An air valve has no return spring: its spool must stay where it was last sent, held by seal friction alone, about 17 N by estimate, on a machine that shakes. Design the spool's metal core. Sizes are in mm, from its middle and alike on both sides.

- It slides in an 11 mm bore, 5 from end to end.
- A rubber skin 0.9 thick will be cured on it. The skin's outside is 10.2 across from 7.4 to 14.6 and from 23.5 to 26.3, and 7 across elsewhere. It ends at 26.3. Sealing lips 11.3 across stand on it at 9.25, 12.75 and 25.3; the bore squeezes them by 0.15 a side.
- A piston is pressed on each end. Its blind hole is 3.9 across and 3 deep, and its inner face must sit at 31.3.
- At the 9 bar proof pressure an 18 mm piston pushes with 254 mm² x 0.9 MPa = 229 N.
- Filtered air, 5 to 50 °C.
- Yearly need: 70,000.

Friction has to hold the spool against shaking, so low mass counts. In aluminium it weighs 2.6 cm³ x 2.7 g = 7 g; steel would make it about 20 g. Every surface is round, so it is turned from 6061-T6 bar.

The metal follows the skin 0.9 mm below its surface, with lands of 8.4 mm and waists of 5.2 mm. The shoulders between them keep the rubber from creeping along. A waist is 21 mm², so even the full 229 N gives only 11 MPa.

Beyond the rubber, each end has a bare land 10.85 mm across. While it is in the bore, its 0.075 mm of play a side limits the sideways load on the lips.

The spigots are 4 mm across and knurled, to grip in the 3.9 mm holes. At 2.7 mm long they stop 0.3 mm short of the hole's floor, so each piston seats on the shoulder at 31.3 mm.

The part in CadQuery (millimetres):

```python
"""Spool."""

import cadquery as cq

BODY_L = 75
PORT_PITCH = 11
BORE, STROKE, STEM_D, SPIGOT_D, SPIGOT_L = 11, 5, 7, 4, 2.7
LAND_D = 10.2
LAND_L = 7.2
SKIN = 0.9
CHAMBER_L = 8.7
END_SEAL = 25.3
SHOULDER = BODY_L / 2 - CHAMBER_L + STROKE / 2

WAISTS, RUBBER_END = [(LAND_L / 2 - PORT_PITCH, PORT_PITCH - LAND_L / 2), (PORT_PITCH + LAND_L / 2, END_SEAL - 1.8)], END_SEAL + 1


def lands(under=0):
    """Profile from the spool's middle to the rubber's end: the rubber's outside, or the metal under it."""
    stem, land = STEM_D - 2 * under, LAND_D - 2 * under
    steps = [(WAISTS[0][1] + under, stem, land), (WAISTS[1][0] - under, land, stem), (WAISTS[1][1] + under, stem, land)]
    return [(d, y) for y, *ds in steps for d in ds] + [(land, RUBBER_END)]


def whole(half):
    return [(d, -y) for d, y in half[::-1]] + half


def spool_half():
    """The end land guides the spool; the spigot is knurled."""
    land = BORE - 0.15
    return [*lands(SKIN), (land, RUBBER_END), (land, SHOULDER),
            (SPIGOT_D, SHOULDER), (SPIGOT_D, SHOULDER + SPIGOT_L - 0.3), (SPIGOT_D - 0.6, SHOULDER + SPIGOT_L), (0, SHOULDER + SPIGOT_L)]


profile = whole(spool_half())

result = (
    cq.Workplane("XZ")
    .polyline([(d / 2, h) for d, h in profile])
    .close()
    .revolve(360, (0, 0, 0), (0, 1, 0))
)
```
